- Carries the output shaft of a track drive outside the hull and keeps water out.
- Datum: outer face of the 4 mm hull wall, outward positive, in mm.
- The wall has a 70.4 hole. The gearbox behind it has a 70.1 recess, ending 8.5 inside the datum, and four M8 threads on a 92 circle.
- The shaft brings two 35 × 62 × 14 bearings, at 0 to 14 and 38 to 52. A 35 × 47 × 7 seal runs outside them.
- The sprocket's hub begins at 64. From 57 outward a turning ring with an 80 bore surrounds the housing.
- Load: up to 3,800 N across the shaft, at 78.
- Mud and hose water.
- 80 a year.

Both bearings and the seal must share one axis with the gearbox. I turn the pilot, the bearing bore and the seal seat in one chucking, from 6061-T6 bar. The 70 mm pilot is 8 mm long, so it passes the hull wall and centres the gearbox as well.

The shaft slides in from the hull's side with both bearings on it. That needs one straight 62.02 mm bore, with retaining compound, a shoulder at 52 and a circlip in the pilot. The body is 74 mm outside, which leaves 3 mm inside the turning ring, and 62 long, which stops 2 mm short of the hub.

Its wall is 6 mm. Beside the flange the load bends it with at most 3,800 × 68 = 258 N m, about 13 MPa. The flange is 108 mm across and 10 thick. A milled groove takes an O-ring round the pilot, and each screw hole has a small seat for its own. The part is anodised.

The part in CadQuery (millimetres):

```python
"""Drive housing. The shaft slides in with both bearings on it: their outer rings stand still under the load, and sit in an H7 bore."""

import cadquery as cq

CLEAR = {3: 3.4, 4: 4.5, 5: 5.5, 6: 6.6, 8: 9, 10: 11, 12: 13.5, 16: 18}  # ISO 273 medium, but M16 is 0.5 wider
DRIVE_BEARING = (35, 62, 14)
DRIVE_BEARING_Z = (0, 38)
DRIVE_PCD, DRIVE_PILOT, DRIVE_FLANGE_D, DRIVE_FLANGE_T, DRIVE_L, DRIVE_SEAL = 92, 70, 108, 10, 62, (35, 47, 7)
DRIVE_RING = (72, 2)
SCREW_RING_SEAT = (12.5, 1.15)


def rod(d, z0, z1):
    return cq.Workplane("XY", origin=(0, 0, z0)).circle(d / 2).extrude(z1 - z0)


seat, floor = DRIVE_BEARING[1] + 0.02, DRIVE_BEARING_Z[1] + DRIVE_BEARING[2]
inner_edge = cq.selectors.RadiusNthSelector(0)

housing = (
    rod(DRIVE_FLANGE_D, 0, DRIVE_FLANGE_T).faces(">Z").edges().chamfer(0.5)
    .union(rod(74, 0, DRIVE_L).faces(">Z").edges().chamfer(1.5))
    .union(rod(DRIVE_PILOT, -8, 0))
    .cut(rod(seat, -8, floor))
    .cut(rod(DRIVE_SEAL[1], floor, DRIVE_L))
)
housing = housing.faces("<Z").edges().chamfer(0.8)
housing = housing.faces(">Z").edges(inner_edge).chamfer(0.8)

housing = housing.cut(rod(65, -2.15, 0))  # DIN 472
housing = housing.cut(
    cq.Workplane("XY").circle((DRIVE_RING[0] + 5.1) / 2).circle((DRIVE_RING[0] - 0.5) / 2).extrude(1.5)
)
housing = (
    housing.copyWorkplane(cq.Workplane("YX"))
    .polarArray(DRIVE_PCD / 2, 45, 360, 4)
    .cboreHole(CLEAR[8], *SCREW_RING_SEAT)
)

result = housing
```
